Needed: the large pulley of a robot's first roll belt, 1,000 a year. It hangs under a fixed plate, on a shaft whose bearings stand on top of that plate.

Heights are from the shaft's shoulder, upward.
- Shaft: 10 mm, with a flat 0.5 mm deep from 12 to 18 mm. The pulley rests on the 13 mm shoulder.
- Plate: from 14 to 20 mm, with a slot 20.5 mm wide round the shaft.
- Lower bearing: its inner ring, 15.1 mm outside, starts at 20 mm and must be supported by the pulley. The outer ring starts at 15.7 mm and may not be touched.
- An end screw clamps pulley and bearings together with about 3.3 kN.
- Belt: 2 mm GT pitch, 10 mm wide, from 1 to 11 mm, driven by a flanged 20-tooth pulley at three times this one's speed.
- Torque: 1.25 N m at peak, reversing.

Three times slower than 20 teeth means 60 teeth, 37.7 mm over the tips. I saw a slug from toothed 6061 bar, turn it and anodise it. The teeth are 12 mm wide, 1 mm more than the belt on each side. The driving pulley has flanges, so this one needs none.

The hub has to reach the bearing through the plate. It is 17.5 mm across, which leaves 1.5 mm to the slot's sides. At that size it would rub on the bearing's outer ring, so the last millimetre is a 14 mm land that meets only the inner ring.

The end screw's clamping drives the pulley: on the shoulder alone, 0.1 × 3,300 N × 6 mm = 2.0 N m, above the 1.25 N m. An M3 set screw on the shaft's flat backs it up. Its hole is at 15 mm, inside the plate's slot, so it is tightened before the shaft goes in.

CAD program (CadQuery, mm):

```python
"""Idler pulley."""

import math
import cadquery as cq


def polar(r, angle, about=(0, 0)):
    return (about[0] + r * math.cos(math.radians(angle)), about[1] + r * math.sin(math.radians(angle)))


def swung(points, angle, about):
    """Points measured from about, turned round it by angle."""
    return [polar(y, angle + 90, polar(x, angle, about)) for x, y in points]


LEAD_IN = 0.5
# the GT groove; cord: how far the pitch line lies outside the tips
GT2_PITCH = 2
GT2_CORD = 0.254
GT2_DEPTH = 0.75
GT2_ROOT_R = 0.555
GT2_FLANK_R = 1
GT2_OFFSET = 0.4
GT2_TIP_R = 0.15
IDLER_TEETH = 60
HIGH_Z = 241
HIGH_W = 12
PLATE_Z = 255
PLATE_T = 6
MOTOR_Z = PLATE_Z + PLATE_T
IDLER_D = 10
IDLER_HUB_D = 17.5
HUB_L = 6
IDLER_LAND = 14
LAND_H = 1


def seat(d, z_face, z_floor, lead=LEAD_IN):
    """A bore with a lead-in chamfer."""
    inward = math.copysign(lead, z_floor - z_face)
    return (
        cq.Workplane("XZ")
        .polyline([(0, z_face), (d / 2 + lead, z_face), (d / 2, z_face + inward), (d / 2, z_floor), (0, z_floor)])
        .close()
        .revolve(360, (0, 0), (0, 1))
    )


def tube(outer, bore, z0, z1):
    return cq.Workplane("XY", origin=(0, 0, z0)).circle(outer / 2).circle(bore / 2).extrude(z1 - z0)


def tip_d(teeth):
    """The cords' line lies outside the teeth."""
    return round(GT2_PITCH * teeth / math.pi - 2 * GT2_CORD, 2)


def tooth_arcs(teeth):
    """One groove and the land after it, as arcs through three points: tip radius, flank, root, flank, tip radius, land."""
    tip = tip_d(teeth) / 2
    root_centre = cq.Vector(tip - GT2_DEPTH + GT2_ROOT_R, 0)
    flank_centre = root_centre + cq.Vector(math.sqrt((GT2_FLANK_R - GT2_ROOT_R) ** 2 - GT2_OFFSET ** 2), -GT2_OFFSET)
    a, b, c = tip - GT2_TIP_R, flank_centre.Length, GT2_FLANK_R + GT2_TIP_R
    mouth = math.degrees(math.atan2(flank_centre.y, flank_centre.x) + math.acos((a * a + b * b - c * c) / (2 * a * b)))
    tip_centre = cq.Vector(*polar(a, mouth))

    def toward(centre, r, *points):
        return centre + sum(((p - centre).normalized() for p in points), cq.Vector()).normalized() * r

    low, high, land = toward(flank_centre, GT2_FLANK_R, root_centre), toward(flank_centre, GT2_FLANK_R, tip_centre), cq.Vector(*polar(tip, mouth))
    side = [low, toward(flank_centre, GT2_FLANK_R, low, high), high, toward(tip_centre, GT2_TIP_R, high, land), land]
    points = [*((p.x, -p.y) for p in side[::-1]), (tip - GT2_DEPTH, 0), *((p.x, p.y) for p in side), polar(tip, 180 / teeth), polar(tip, 360 / teeth - mouth)]
    return [points[k:k + 3] for k in range(0, len(points) - 1, 2)]


def toothed(teeth, width):
    """A length of toothed pulley bar with the belt's own GT groove."""
    arcs = [swung(arc, 360 * (k + 0.5) / teeth, (0, 0)) for k in range(teeth) for arc in tooth_arcs(teeth)]
    outline = cq.Workplane("XY").moveTo(*arcs[0][0])
    for _, middle, end in arcs:
        outline = outline.threePointArc(middle, end)
    return outline.close().extrude(width)


def set_screw_drill(shaft_r, z, d, length=4):
    """The drill for the M3 set screw, on the -x side: it starts length outside the hub, whose radius is given as shaft_r, and ends on the axis."""
    return cq.Workplane("YZ", origin=(-shaft_r - length, 0, z)).circle(d / 2).extrude(shaft_r + length)


IDLER_SET_Z = HIGH_W + HUB_L / 2

top = MOTOR_Z - HIGH_Z
result = (
    toothed(IDLER_TEETH, HIGH_W)
    .union(tube(IDLER_HUB_D, IDLER_D, HIGH_W, top - LAND_H))  # the hub runs through the plate; its land bears on the lower bearing's inner ring
    .union(tube(IDLER_LAND, IDLER_D, HIGH_W, top))
    .cut(seat(IDLER_D, 0, top))
    .cut(set_screw_drill(IDLER_HUB_D / 2, IDLER_SET_Z, 3))
)
```
